Design the cross member that ties the two legs of a tyre rack's end frame and carries the ends of two rails. Measure from its middle, along its length.

**Interfaces**
- Legs: upright round tubes, 19 mm in diameter, centred at ±210 on the outer face.
- Rails: each ends in a flat plate 35 mm deep against the inner face, held by an M8 bolt at ±175. The bolt's 18 mm flange bears on the outer face.
- Each plate has a stub, 8 mm in diameter and 2 mm high, at ±210, which must locate with a little play.

**Loads**
- From each rail: 279 N down and 245 N outward.
- When the rack is pushed: 24 N·m at each end, twisting the member about its length. It is the rack's main stiffness against lengthwise sway.

**Other**
- A road wheel turns beyond ±240.
- Rain; any coating would add 0.08 mm a face.
- 8,000 a year.

Twist governs here; the rails' outward pull is small. A flat strip gives both the rail plates and the legs a plain face, so I use S355 strip, 35 mm deep like the plates and 6 mm thick. At 24 N·m it sees about 65 MPa in shear, against some 205 at yield. Strip of 4 mm would also hold, but with under a third of the stiffness.

The length is 445 mm. That puts each end 3 mm past the leg's outer edge, room to weld along both sides of the tube, and well short of the wheel.

The bolt holes are 9 mm, so the frame can settle on all four wheels before tightening. The stub holes are 8.8 mm and pass right through, because the press tool pierces all four holes and crops the bar together; the legs cover them outside. Edges are brushed by hand, then the bar is MIG-welded to the legs and powder-coated with them.

The part in CadQuery (millimetres):

```python
"""Crossbar."""

import cadquery as cq

LEG_Y = 210  # the welding fixture holds the width over the legs within 1 mm
STRIP_W = 35
STRIP_T = 6  # the corners take all lengthwise sway
CROSSBAR_L = 445
BOLT_Y = 175
PEG_HOLE = 8.8
M8_HOLE = 9

result = (
    cq.Workplane("XY")
    .rect(CROSSBAR_L, STRIP_W)
    .extrude(STRIP_T)
    .pushPoints([(-BOLT_Y, 0), (BOLT_Y, 0)])
    .circle(M8_HOLE / 2)
    .cutThruAll()
    .pushPoints([(-LEG_Y, 0), (LEG_Y, 0)])
    .circle(PEG_HOLE / 2)
    .cutThruAll()
)
```
